With full water tanks a 5.3 kg cleaning robot is so nearly balanced on its two wheels that its front could lift as it starts. This part adds at least 0.2 kg about 100 mm ahead of the axles. The free space on the plastic front deck is 57.5 mm long, 22.8 mm wide and 35 mm high; the rounded foot of a curved wall ends it at the outer front corner. Two bosses for 2.9 mm thread-forming screws lie on a line along the space, 11.5 mm from its inner side, 14.4 and 48.4 mm from its rear end, and their holes are 7.6 mm deep. Wires pass close by. The place is dry as a rule, but water may leak in. One per robot makes 300,000 a year.

Weight in a small space at the lowest price means plain steel. A block of 50 × 22 × 25 mm weighs 216 g, or 212 g after drilling, which is over the 200 g asked. Aluminium of the same size would give only 74 g.

The wall sets the length. A block of 54 mm would be too long to sit flat: it would reach 10 mm ahead of its front hole, where the space has 9.1 mm, so its outer front corner would strike the foot of the wall. At 50 mm there are 8 mm from each hole's centre to the nearer end, which leaves about 1 mm at the wall.

It is sawn from flat bar, so the only machining is two 3.4 mm holes, 34 mm apart and on the block's centre line. No mould or casting is needed. The 25 mm height leaves 10 mm free above for wires and lets a 32 mm screw reach 7 mm into the deck's bosses. The low block also keeps the weight near the floor.

Tumbling blunts the sawn edges, which could otherwise cut insulation. An 8 µm zinc coat guards against rust if water gets in.

The part in CadQuery (millimetres):

```python
"""Ballast.

Drawn in the robot's frame: x forward, y to its left, z up from the floor. The rear inner corner of the free space on the deck is at (65.6, 81.5, 39)."""

import cadquery as cq

DECK = 39
BALLAST, BALLAST_H, BALLAST_SCREWS = (72, 122, 82, 104), 25, ((80, 93), (114, 93))  # keeps the caster down with the mop raised and the dirty tank full


def make_ballast():
    x0, x1, y0, y1 = BALLAST
    return (
        cq.Workplane("XY", origin=(0, 0, DECK))
        .moveTo((x0 + x1) / 2, (y0 + y1) / 2)
        .rect(x1 - x0, y1 - y0)
        .extrude(BALLAST_H)
        .pushPoints(BALLAST_SCREWS)
        .circle(1.7)
        .cutThruAll()
    )


result = make_ballast()
```
